The links of a motorcycle lift stand need a pivot at each end. One design serves both places: across a 30 mm wide steel post on the base, and through the 25 mm wide steel lever.

- Distances are from the bush's middle. On each side a flat link, 4 mm thick with an 11 mm eye, runs between 25 and 30 mm out, with a 1 mm shim ring of 11 x 17 mm against its inner face.
- One M8 bolt through the middle, with 16 mm washers, keeps both links on. It will be tightened to 12 N·m, and the links must still swing freely.
- Each link pushes with up to 1000 N; no permanent set at 1.5 times this.
- A spring hook with a 13 mm wide bow lies over it 23 mm out.
- Greased, but exposed to mud and water.
- 4,000 a year.

If the links turned on the bolt one of them would bear on its thread, and the nut could never be tight. So the bush carries them on its own journals, and the nut clamps the washers against its ends.

It is 13 mm S355 bright bar, 60 mm long, which welds well and fits the spring's bow. The middle 48 mm keeps full diameter. Each end is turned to 10.8 mm for 6 mm, leaving a shoulder for the shim. Shim and link take 5 mm, so there is 1 mm of side play, and the 11 mm eye has 0.2 mm of running play. An 8.4 mm bore clears the bolt.

Bending is worst in the lever, where each link acts 15 mm outside the tube: 15 N·m on 178 mm³, or 84 MPa. Journal pressure is 1000/(10.8 x 4) = 23 MPa. The bolt loads the journals more: 12 N·m clamps them with about 12/(0.2 x 0.008) = 7500 N, or 207 MPa on 36 mm². Bending adds up to 77 MPa there at 1.5 times the load, and the sum, 284 MPa, stays below the steel's 355 MPa. The 25 N·m usual for an M8 8.8 bolt would give about 430 MPa and crush them, so the nut must not be tightened beyond 12 N·m. The ends have 0.2 mm chamfers, and the journals are masked from the paint.

The model, in FreeCAD:

```python
"""Bush."""

import FreeCAD as App
import Part
from FreeCAD import Vector

BORE = 8.4  # clears M8, ISO 273 fine
PLAY = 0.2  # between journal and eye
BUSH_D, BUSH_L, BUSH_CHAMFER = 13, 48, 0.2  # bright bar h9; its length between the shoulders
EYE_D = 11  # in the links
JOURNAL_D, JOURNAL_L = EYE_D - PLAY, 6  # through shim and link, with 1 of side play
BUSH_END = BUSH_L / 2 + JOURNAL_L

journal = Part.makeCylinder(JOURNAL_D / 2, 2 * BUSH_END, Vector(0, 0, -BUSH_END))
rims = [e for e in journal.Edges if isinstance(e.Curve, Part.Circle)]
journal = journal.makeChamfer(BUSH_CHAMFER, rims)

body = Part.makeCylinder(BUSH_D / 2, BUSH_L, Vector(0, 0, -BUSH_L / 2))
bore = Part.makeCylinder(BORE / 2, 2 * BUSH_END + 2, Vector(0, 0, -BUSH_END - 1))
bush = journal.fuse(body).cut(bore).removeSplitter()

result = bush
Part.show(result)
```
